This is the body of a reel gripper that runs in and out on a rail. Datum: the clamp screw's axis and the rail block's top face; x forward, y left.

- Rail block: centre (-14.5, -25), four M3 threads 20 × 20 mm.
- Clamp screw: vertical, in a 624 bearing, 4 × 13 × 5 mm.
- Two 6 mm guide rods at x = ±27, pressed in.
- Gear motor: standing on top at (0, 21.6), pilot 8 mm, two M2 threads on a 15 mm circle. It drives the screw by two equal gears, 23.2 mm across, 5 mm thick, with 6.5 mm hubs 2.5 mm long.
- On top, a carrying blade by M3 screws at (-32, -21), (-15, -21), (13, -21), (30, -21) and (30, 16); a motor shield at (-28, 28) and (-18, 28); a cable clip at (17, 33).
- Below, a belt clamp with M3 threads at (-27, 16) and (20, 16).
- Under the rear left corner, an inductive sensor that stays behind on the rail's arm: face 8 mm across at (-33, 33), 1.5 mm below the body. It must see the body when retracted, and lose it after 4 mm of travel.

A 3 kg reel hangs 208 mm ahead, and the grip tilts the rods with 3.4 N m. Retracted, all must stay within 210 mm of a vertical axis at x = 163. 150 a year.

Everything hangs on the distances between screw, rods and motor, so I mill one block of 6061 and make the bearing seat and the rod holes in one set-up, all to H7. It is anodised black with the bearing seat and the rod holes plugged, as a layer of 10 µm would narrow them by 0.01 mm.

The height follows from the stack. From below, a pocket 7.5 mm deep hides both gears; above it stay 1.5 mm of shoulder and the 5 mm bearing seat, 14 mm in all. The pocket is 24.4 mm wide, 0.6 mm clear of the teeth. A 10 mm passage lets the gear's hub through the shoulder.

The rods sit in 5.97 mm holes through the full 14 mm, which hold them upright against the tilt. The screws to rail block and belt clamp are sunk 5 mm from the top, so the blade lies flat over them.

In plan it is 73 × 78 mm. The rear left corner just covers the sensor's face, and 4 mm of travel bares half of it. The farthest corner is 203 mm from the turning axis. Four shallow grooves run along one side.

The part in CadQuery (millimetres):

```python
"""Slide, retracted. x counts from the turning axis, so the clamp screw is at x = -163; z = 0 is the rail block's top face."""

import cadquery as cq


def grid(at, dx, dy):
    return [(at[0] + i * dx / 2, at[1] + j * dy / 2) for i in (-1, 1) for j in (-1, 1)]


TABLE_AT = (400, 0)
BLOCK_Y = 20
LONG_BLOCK = (45.4, 20)
REEL_X = 45
REACH_TRAVEL = TABLE_AT[0] - REEL_X
REACH_RAIL_Y = -25
REACH_BLOCK_X = -REACH_TRAVEL / 2
REACH_CLAMP_SCREWS = [(-190, 16), (-143, 16)]
SLIDE_T = 14
SLIDE_X = (-200, -127)
SLIDE_Y = (-40, 38)
SLIDE_GROOVE, SLIDE_GROOVE_Z = (1, 0.5), (4, 6, 8, 10)  # width and depth
RIBBON_CLIPS = ((22, 33), (-146, 33))
SCREW_X = -163
GUIDE_PITCH = 54
GUIDE_D = 6
GUIDES = [(SCREW_X + s * GUIDE_PITCH / 2, 0) for s in (-1, 1)]
BLADE_SCREWS = [(-195, -21), (-178, -21), (-150, -21), (-133, -21), (-133, 16)]
MODULE = 0.8
GEAR_TEETH = 27
GEAR_POCKET = (24.4, 7.5)
CLAMP_MOTOR = (SCREW_X, MODULE * GEAR_TEETH)
CLAMP_MOTOR_HOLES = [(CLAMP_MOTOR[0] + s * 15 / 2, CLAMP_MOTOR[1]) for s in (-1, 1)]
CLAMP_PILOT, SCREW_BEARING, SCREW_PASSAGE = 8.05, (4, 13, 5), 10
SHIELD_SCREWS = [(-191, 28), (-181, 28)]
CLEAR = {2: 2.4, 3: 3.4, 4: 4.5, 5: 5.5, 6: 6.6, 8: 9}

SLIDE_BLOCK_HOLES = grid((REACH_BLOCK_X, REACH_RAIL_Y), LONG_BLOCK[1], BLOCK_Y)
SCREW_AT = (SCREW_X, 0)
SLIDE_SIZE = (SLIDE_X[1] - SLIDE_X[0], SLIDE_Y[1] - SLIDE_Y[0])


def holes(d, z0, z1, points):
    return cq.Workplane("XY", origin=(0, 0, z0)).pushPoints(points).circle(d / 2).extrude(z1 - z0)


gear_pocket = (
    cq.Workplane("XY")
    .center(SCREW_X, CLAMP_MOTOR[1] / 2)
    .slot2D(CLAMP_MOTOR[1] + GEAR_POCKET[0], GEAR_POCKET[0], 90)
    .extrude(GEAR_POCKET[1])
)

part = (
    cq.Workplane("XY")
    .box(*SLIDE_SIZE, SLIDE_T, centered=False)
    .translate((SLIDE_X[0], SLIDE_Y[0], 0))
    .edges("|Z")
    .fillet(4)
    .cut(gear_pocket)
    .cut(holes(SCREW_PASSAGE, 0, SLIDE_T, [SCREW_AT]))
    .cut(holes(SCREW_BEARING[1], SLIDE_T - SCREW_BEARING[2], SLIDE_T, [SCREW_AT]))
    .cut(holes(CLAMP_PILOT, 0, SLIDE_T, [CLAMP_MOTOR]))
    .cut(holes(CLEAR[2], 0, SLIDE_T, CLAMP_MOTOR_HOLES))
    .cut(holes(4.2, 0, GEAR_POCKET[1] + 2, CLAMP_MOTOR_HOLES))
    .cut(holes(GUIDE_D - 0.03, 0, SLIDE_T, GUIDES))
    .cut(holes(CLEAR[3], 0, SLIDE_T, SLIDE_BLOCK_HOLES + REACH_CLAMP_SCREWS))
    .cut(holes(6, SLIDE_T - 5, SLIDE_T, SLIDE_BLOCK_HOLES + REACH_CLAMP_SCREWS))
    .cut(holes(3, 0, SLIDE_T, BLADE_SCREWS + SHIELD_SCREWS + [RIBBON_CLIPS[1]]))
)

for z in SLIDE_GROOVE_Z:
    groove = (
        cq.Workplane("XY")
        .box(SLIDE_SIZE[0], SLIDE_GROOVE[1], SLIDE_GROOVE[0], centered=False)
        .translate((SLIDE_X[0], SLIDE_Y[0], z - SLIDE_GROOVE[0] / 2))
    )
    part = part.cut(groove)

result = part
```
